This is the arm that carries the nose or tail rotor of a spraying drone. Measure everything inward from the rotor's axis.

- The motor mount's socket takes a 36 mm outside diameter and stops the arm at 50. Two M5 bolts cross it vertically at 67 and 127.
- At the other end a hinge plug goes inside, against a shoulder at 396. The plug will be made to suit your bore; it needs room for a cable passage of 26.6 mm. Two 4 mm blind rivets enter it level, from left and right, at 293.5.
- A locking collar sits on the same 36 mm from 334 to 346. Collar and plug together hold the arm against bending.

The rotor pulls up with 132 N at most and twists with 5.8 N m about its axis. Expect spray chemicals and washing. We need 20,000 a year.

Both ends fit a plain round bar of 36 mm, and the cables need the middle, so this is a length of tube: 346 mm of 6061-T6 with a 1.2 mm wall.

Bending is greatest at the collar: 132 N × 340 mm = 45 N m. Divided by a section modulus of 1,105 mm³ that is 41 MPa, about a sixth of yield. The 4.1 mm rivet holes lie level, at mid-height, where upward bending hardly stresses the wall. The 5.5 mm bolt holes do lie at top and bottom, but at 127 mm the moment is only 17 N m, or 19 MPa on the reduced section.

The tube is sawn to length and drilled in a jig, so that rivets and bolts stay square to each other. Anodising protects it from the spray. It weighs about 0.12 kg.

CAD program (FreeCAD, mm):

```python
"""End arm tube."""

import FreeCAD as App
import Part
from FreeCAD import Vector

END_ARM = 410
CLEAR = {3: 3.4, 4: 4.5, 5: 5.5, 6: 6.6}  # clearance holes, ISO 273
TUBE_D, TUBE_WALL, TUBE_START, TUBE_END = 36, 1.2, 14, -50
RIVET_X = 116.5
RIVET_HOLE = 4.1
HANGER_X = -97
HANGER_BOLT = 30

X_AXIS = Vector(1, 0, 0)
Z_AXIS = Vector(0, 0, 1)


def cross_hole(diameter, x, axis):
    """A cylinder through both walls of the tube, centred on the tube's axis."""
    return Part.makeCylinder(diameter / 2, 2 * TUBE_D, Vector(x, 0, 0) - axis * TUBE_D, axis)


MOUNT_BOLTS = [HANGER_X - HANGER_BOLT, HANGER_X + HANGER_BOLT]
length = END_ARM
roll = 0

start = TUBE_START - length
tube = Part.makeCylinder(TUBE_D / 2, TUBE_END - start, Vector(start, 0, 0), X_AXIS)
bore = Part.makeCylinder(TUBE_D / 2 - TUBE_WALL, length, Vector(-length, 0, 0), X_AXIS)
tube = tube.cut(bore)
for x in MOUNT_BOLTS:
    tube = tube.cut(cross_hole(CLEAR[5], x, Z_AXIS))
rivet_axis = App.Rotation(X_AXIS, roll + 90).multVec(Z_AXIS)
tube = tube.cut(cross_hole(RIVET_HOLE, RIVET_X - length, rivet_axis))

result = tube
Part.show(result)
```
